Needed: the upright pin of an exoskeleton's shoulder hinge, two a year, for indoor use.

Datum is the middle of the hinge. Two rod-end balls, each 12 wide with an 8 mm bore, have their inner faces 20 above and 20 below it. M8 x 25 screws come through them from above and below and must clamp the balls on your part. The arm's bracket, printed nylon, holds the part in two closed eyes. They run from 7 to 18.5 above datum and from 7 to 18.5 below, and are 25 mm across outside. Leave them 6 mm of wall; their bores will be reamed to your size. The part goes in from below and is bonded. The arm loads the hinge with 38 Nm, which is 730 N sideways at each ball, and presses down with 200 N.

The balls sit 40 mm apart, so the post is 40 mm long and each screw clamps its ball straight on the post's end. A 12 mm diameter leaves the eyes 6.5 mm of wall.

Each end is tapped M8, 16 mm deep, and a screw uses 13 mm of that. The thread weakens the ends most. The section at the lip of an eye bends with 730 N x 7.5 mm = 5.5 Nm, and the moment still grows inside the eye. The eyes' middles are 25.5 mm apart, so each eye pushes back with 38 Nm / 25.5 mm = 1,490 N, or 130 N per mm of its length. That balances the ball's 730 N at 5.6 mm in, where the post bends with 730 N x (7.5 + 5.6 / 2) mm = 7.5 Nm. The thread reaches past there. With an 8 mm hole in 12 mm, the modulus is 136 mm³, so the stress is 55 MPa, low for 6061-T6 aluminium, which yields at about 240 MPa.

A collar 15 mm across and 1.5 thick stands at the lower end. The bracket rests on it, with 200 N over 64 mm² or 3 MPa, so the adhesive doesn't carry the arm's weight alone. The post is turned from bar and tapped from both ends.

The model, in build123d:

```python
"""Hinge post. Goes up through the bracket's eyes, which stand on its collar."""

import math
from build123d import *

POST_D, POST_COLLAR, POST_L, POST_TAP = 12, 15, 40, 16
CAP_H = 37


def outline(*corners):
    """A face through (x, y) or (x, y, corner radius)."""
    points, bends = [Vector(*c[:2]) for c in corners], []
    for k, (p, c) in enumerate(zip(points, corners)):
        a, b, r = (points[k - 1] - p).normalized(), (points[(k + 1) % len(points)] - p).normalized(), c[2] if len(c) > 2 else 0
        half = math.radians(a.get_angle(b)) / 2
        bends.append((p + a * (r / math.tan(half)), p + (a + b).normalized() * (r / math.sin(half) - r), p + b * (r / math.tan(half))) if r else (p, None, p))
    edges = []
    for (first, middle, last), following in zip(bends, bends[1:] + bends[:1]):
        edges += [Edge.make_three_point_arc(first, middle, last)] if middle is not None else []
        edges += [Edge.make_line(last, following[0])] if (last - following[0]).length > 1e-6 else []
    face = Face(Wire(edges))
    return face if face.normal_at().Z > 0 else -face


def turned(profile, place=Pos(), mode=Mode.ADD):
    """Revolves (radius, height) corners about the place's z."""
    add(Solid.revolve(outline(*profile).moved(Location(Plane.XZ)), 360, Axis.Z).moved(place), mode=mode)


r, end = POST_D / 2, POST_L / 2
with BuildPart() as post:
    turned([(4, -end), (POST_COLLAR / 2, -end), (POST_COLLAR / 2, -CAP_H / 2), (r, -CAP_H / 2), (r, end - 0.5), (r - 0.5, end), (4, end),
            (4, end - POST_TAP), (3.4, end - POST_TAP), (3.4, POST_TAP - end), (4, POST_TAP - end)])

result = post.part
```
